Filter cassettes slide across a steel deck, and this piece, standing upright on the deck, stops them at the far end. They reach from 16 to 574 mm either side of the centre line, with their lower edge about 5 above the deck. It also limits three clamping shafts that pass over it. Their axes are 59.3 above the deck on the centre line, and 53.3 above it at 569 to each side. In line with the piece each shaft carries a hub of 24 diameter with a finger 10 wide, whose round end is centred 15 from the axis. The finger must be caught about 9° below level on both sides. A spanner may put 20 N m on a shaft. One goes into each of 60 collectors a year.

One upright bar can do both jobs if its top edge lies at the right height under each shaft. At 9° below level, the finger's underside is 15 x sin 9° + 5 = 7.3 mm below the axis. That sets the edge at 46 above the deck for the side shafts and 52 for the middle one, so the bar has a raised part, 76 wide, at its centre.

The hubs would foul that edge, so it is relieved with arcs of 27 diameter about each axis. The edge starts again 11.4 mm from the axis, and the finger lands at 14.8.

There, 20 N m gives 1,350 N. The bar is S235, 8 thick and 1,200 long, which leaves an edge on both sides of the outer shafts. Laser cutting gives all the heights in one contour. It is welded to the deck and coated with it.

The model, in OpenSCAD:

```openscad
// Filter stop. Raised under the middle shaft, and relieved under the shafts' hubs.
// Drawn lying flat: x = 0 is the centre line, y the height above the deck, and z = 0 the face that the cassettes meet.

$fn = 96;

FILTER_DOOR_H = 456;
FILTER_DOOR_Z = 2885;
DOOR_LAP = 54;
SPONGE_GAP = 5.3;
FILTER_DECK_Z = FILTER_DOOR_Z - FILTER_DOOR_H / 2 + DOOR_LAP;
FILTER_W = 508;
FILTER_X = 295;
FILTER_FLANGE_H = 30;
FILTER_Z = FILTER_DECK_Z + SPONGE_GAP;
FILTER_FLANGE_Z = FILTER_Z + FILTER_FLANGE_H;
FILTER_STOP_L = 1200;
FILTER_STOP_H = 46;
FILTER_STOP_T = 8;
CAM_D = 30;
CAM_THROW = 3;
CAM_OFFSET = 20;
PRESSURE_BAR_T = 6;
CAM_Z = FILTER_FLANGE_Z + CAM_D / 2 + CAM_THROW;
SIDE_CAM_X = FILTER_X + FILTER_W / 2 + CAM_OFFSET;
CAM_AXES = [[-SIDE_CAM_X, CAM_Z], [0, CAM_Z + PRESSURE_BAR_T], [SIDE_CAM_X, CAM_Z]];  // x, height above the floor; the middle shaft is higher, as it presses on a flat bar that lies on the cassettes
CAM_BRACKET_GAP = 3;
CLAMP_PLATE_W = 2 * (FILTER_X - CAM_BRACKET_GAP) - FILTER_W;
DOG_ROOM_D = 27;

linear_extrude(FILTER_STOP_T)
    difference() {
        union() {
            translate([-FILTER_STOP_L / 2, 0])
                square([FILTER_STOP_L, FILTER_STOP_H]);
            translate([-CLAMP_PLATE_W / 2, 0])
                square([CLAMP_PLATE_W, FILTER_STOP_H + PRESSURE_BAR_T]);
        }
        for (axis = CAM_AXES)
            translate([axis[0], axis[1] - FILTER_DECK_Z])
                circle(d = DOG_ROOM_D);
    }
```
